A long torsion spring of 1.3 mm wire lies round a fixed 6 mm steel shaft inside a turning tube. This part carries the coils between the two spring mounts, so that they stay round the shaft and off the tube. Each mount ends in a 17 mm diameter spigot, and the spigots' faces are 500 mm apart on the shaft at 20 °C. The coils' bore shrinks to 18.6 mm when the spring is wound tightest, and must never bind. The load is just the spring's weight, about 250 g, but the stand may be stored at 60 °C, where the part mustn't jam between the spigots. Plan for 20,000 a year.

A constant section suits extrusion, so this is a polypropylene profile cut to length. The outside is 17 mm, level with the spigots, so the coils meet no step and keep 1.6 mm of diametral room at their tightest. The wall is 1 mm. Three ribs of the same thickness reach in to a 6.2 mm circle and ride on the shaft, which centres the core with little material.

Heat sets the length. Polypropylene grows about 0.137 mm per metre and kelvin more than steel, so 495 mm gains 2.7 mm on the shaft from 20 to 60 °C. Starting with 5 mm of end play leaves 2.3 mm. The price is that the core can slide by that play when the stand is put on end.

The part in CadQuery (millimetres):

```python
"""Spring core."""

import math

import cadquery as cq

PLAY = 0.2  # of a running fit
SHAFT_D = 6
SPIGOT_D = 17
CORE_WALL, CORE_RIBS, CORE_L = 1, 3, 495  # between the spigots the coils lie on a core, which rides on the shaft with 5 of end play for heat

rib_l = (SPIGOT_D - CORE_WALL - SHAFT_D - PLAY) / 2  # from the shaft to the middle of the wall

core = (
    cq.Workplane("XY")
    .circle(SPIGOT_D / 2)
    .circle(SPIGOT_D / 2 - CORE_WALL)
    .extrude(CORE_L)
    .polarArray((SHAFT_D + PLAY + rib_l) / 2, 0, 360, CORE_RIBS)
    .rect(rib_l, CORE_WALL)
    .extrude(CORE_L)
)

# the tips and the roots of the ribs
core = (
    core.edges("|Z")
    .filter(lambda e: math.hypot(e.Center().x, e.Center().y) < (SPIGOT_D - CORE_WALL) / 2)
    .fillet(0.4)
)

# one rib points along +y
result = core.rotate((0, 0, 0), (0, 0, 1), 90)
```
